At each end of a servo rotor's laminated core goes a plate that clamps the sheets, gives the magnets' bandage somewhere to end, and takes balancing putty.

The core's end face is the datum. The magnets reach it at radius 33. Four M4 tie screws pass at radius 23, 45° from the key; their heads are 4 mm high, and the whole rotor end must stay within 9 mm of the core. The shaft is 30.03 mm with a key 8 wide standing 3 mm out. The bandage is 0.4 mm of glass and epoxy, wound over the magnets and on to the plate. A ring with a wall of about 1 mm is then shrunk over its edge. All of that has to pass through a 68 mm stator bore.

Speed is 3,000 rpm and the temperature may reach 120 °C. With two to a motor we need 10,000 a year.

A steel plate would lie against the magnets' ends and short-circuit part of their flux, so I take aluminium 6061-T6. The part is round and 10,000 a year is modest, so it is turned from bar, drilled, and broached for the key.

The web is 3 mm thick and clamps the sheets. Behind it a rim runs out to 8 mm and forms a cup 60 mm across. The cup is 5 deep, so the 4 mm screw heads vanish in it, and putty pressed against the inside of the rim can't fly off.

Outside, the plate starts flush with the magnets at radius 33 and then slopes down to 32.3. The bandage follows the slope without a kink. The lower rim leaves height for the bandage and its ring: 64.6 + 0.8 + about 2 mm still passes the 68 bore.

The bore is 30.08, an easy fit, because the pressed sheets already centre the rotor.

The model, in CadQuery:

```python
"""End plate. z = 0 lies against the core; the cup takes the balancing putty."""

import cadquery as cq

MAGNET_D = 66
ROTOR_SEAT_D = 30
ROD_R = 23
ROD_HOLE = 4.2
PLATE_T, PLATE_L, PLATE_RIM_D, PLATE_CUP_D = 3, 8, 64.6, 60
KEY_W = 8
KEY_HUB = 3.3


def half_section(*points):
    """The face to revolve, from (radius, z)."""
    return cq.Workplane("XZ").polyline(points).close()


PLATE_BORE_R = (ROTOR_SEAT_D + 0.08) / 2
PLATE_OUTSIDE = [(PLATE_RIM_D / 2 - 0.3, PLATE_L), (PLATE_RIM_D / 2, PLATE_L - 0.3), (PLATE_RIM_D / 2, PLATE_T), (MAGNET_D / 2, 1), (MAGNET_D / 2, 0)]
PLATE_INSIDE = [(PLATE_CUP_D / 2, PLATE_L), (PLATE_CUP_D / 2, PLATE_T), (PLATE_BORE_R + 0.3, PLATE_T), (PLATE_BORE_R, PLATE_T - 0.3), (PLATE_BORE_R, 0)]

keyway = cq.Workplane("XY").box(ROTOR_SEAT_D / 2 + KEY_HUB, KEY_W, 2 * PLATE_L, centered=(False, True, True))
rod_holes = cq.Workplane("XY").polarArray(ROD_R, 45, 360, 4).circle(ROD_HOLE / 2).extrude(PLATE_L)

plate = (
    half_section(*PLATE_OUTSIDE[::-1], *PLATE_INSIDE)
    .revolve(360, (0, 0, 0), (0, 1, 0))
    .cut(keyway)
    .cut(rod_holes)
)

result = plate
```
